Design the tread of a drive wheel for an indoor rack-carrying vehicle.
- The axle is 90 mm above the floor.
- The rim is aluminium, 165 mm in diameter over its seat and 50 mm wide. Its maker can turn steps into the seat up to 3.5 mm deep.
- Load up to 6 kN. Drive and brake torque up to 150 N m. The vehicle also turns on the spot, which scrubs the tread sideways.
- Dry concrete with sills up to 10 mm; no marks on the floor.
- The tread must run true to the rim's bore.
- The wheel arch leaves 12 mm round the wheel.
- 600 a year. A worn tread is replaced together with its rim.

The axle height gives a 180 mm tyre, so there is 7.5 mm of tread over the seat. I choose thermoplastic polyurethane of 95 Shore A: hard enough for 6 kN on a thin layer, and it can be injected straight round the primed rim. At 600 a year one mould is worth having.

Torque is easy on the bond: 150 N m at 82.5 mm radius is 1.8 kN over some 22,800 mm², or 0.08 MPa. Scrubbing is what would peel an edge. So the rim is stepped down to 79 mm radius over the last 3 mm on each side, and the tread closes over those steps with two lips. They lock it sideways without relying on the bond.

Moulded polyurethane shrinks and leaves a parting line, so the tread is moulded over size and turned true from the rim's bore. The outer edges are rounded to 3 mm.

The model, in FreeCAD:

```python
"""Tyre. The tread is turned true from the rim's bore."""

import FreeCAD as App
import Part
from FreeCAD import Vector

WHEEL_R = 90
WHEEL_W = 50
RIM_R = 79
SEAT_R, TREAD_LIP, TREAD_ROUND = 82.5, 3, 3  # the rim is raised between the lips of the tread, which key it


def tread_seat():
    bore = Part.makeCylinder(RIM_R, WHEEL_W, Vector(0, 0, -WHEEL_W))
    seat = Part.makeCylinder(SEAT_R, WHEEL_W - 2 * TREAD_LIP, Vector(0, 0, TREAD_LIP - WHEEL_W))
    return bore, seat


part = Part.makeCylinder(WHEEL_R, WHEEL_W, Vector(0, 0, -WHEEL_W))
part = part.makeFillet(TREAD_ROUND, [e for e in part.Edges if isinstance(e.Curve, Part.Circle)])
for tool in tread_seat():
    part = part.cut(tool)

result = part
Part.show(result)
```
